This part carries the rotor of a compact joint motor and drives the gearbox's sun gear. All sizes share one axis; depths run rearward from the back of the planet gears.

- Rotor: bore 33.0, outside 41.8, depth 5.2 to 17.2. It turns in a 43.0 stator.
- Sun gear: a knurled shank of 4.04 diameter, which can be gripped from depth 0.7 to 8.7.
- Bearings: two of 8 × 16 × 5, side by side from depth 9.2 to 19.2. Their inner rings stand still.
- Front windings: bore 44.5, depth 1.2 to 5.2.
- The nearest fixed face behind is at depth 20.0.
- Torque 0.6 N m lasting and 1.7 N m peak, at up to 2,500 rpm, in a warm motor.
- 500 a year.

The air gap is only 0.6 mm a side, so rotor, bearings and sun gear must run true to each other. I turn the hub from 7075 bar. The 32.94 rotor seat, the 16.02 bearing bore and the 4.0 sun bore can all be reached from the rear, so one chucking can cut them together.

A 35.94 collar, 4.5 thick, stops the rotor at its depth. The sun's shank is pressed in over 8 mm: 1.7 N m at 2 mm radius is 850 N on 100 mm², or 8.5 MPa.

The bearings get 0.02 play and retaining compound. Over 60 K an aluminium bore opens about 0.01 mm more than a steel ring, which would loosen a light press. A relief at the bore's floor keeps the shoulder on the outer ring only.

CAD program (OpenSCAD, mm):

```openscad
// Stout rotor hub. The back of the planet gears lies at z = -25.3, and depths run from there toward -z.

$fn = 96;

length = 56;
gear_depths = [12.3, 14, 21, 25.3];
motor = [58, 43, 33];
stack_depth = 30.5;

BOND = 0.06;  // play of a bonded seat
SLIDE = 0.02;  // play of the bearings' rings and the encoder pinion's stem, which get retaining compound
BELL_FLOOR = 8.5;
ROTOR_BEARING = [8, 16, 5];  // 688

front = -gear_depths[3] - 0.7;
rear = BELL_FLOOR + 3 - length;
r = (motor[2] - BOND) / 2;
outside = ROTOR_BEARING[1] + SLIDE;
width = ROTOR_BEARING[2];
floor_z = rear + 2 * width;

module hub_profile() {
    polygon([
        [2, front],
        [r + 1.5, front],
        [r + 1.5, -stack_depth],
        [r, -stack_depth],
        [r, rear + 0.4],
        [r - 0.4, rear],
        [outside / 2 + 0.3, rear],
        [outside / 2, rear + 0.3],
        [outside / 2, floor_z],
        [outside / 2 - 1.2, floor_z],
        [outside / 2 - 1.2, floor_z + 0.5],
        [2, floor_z + 0.5]
    ]);
}

rotate_extrude() hub_profile();
```
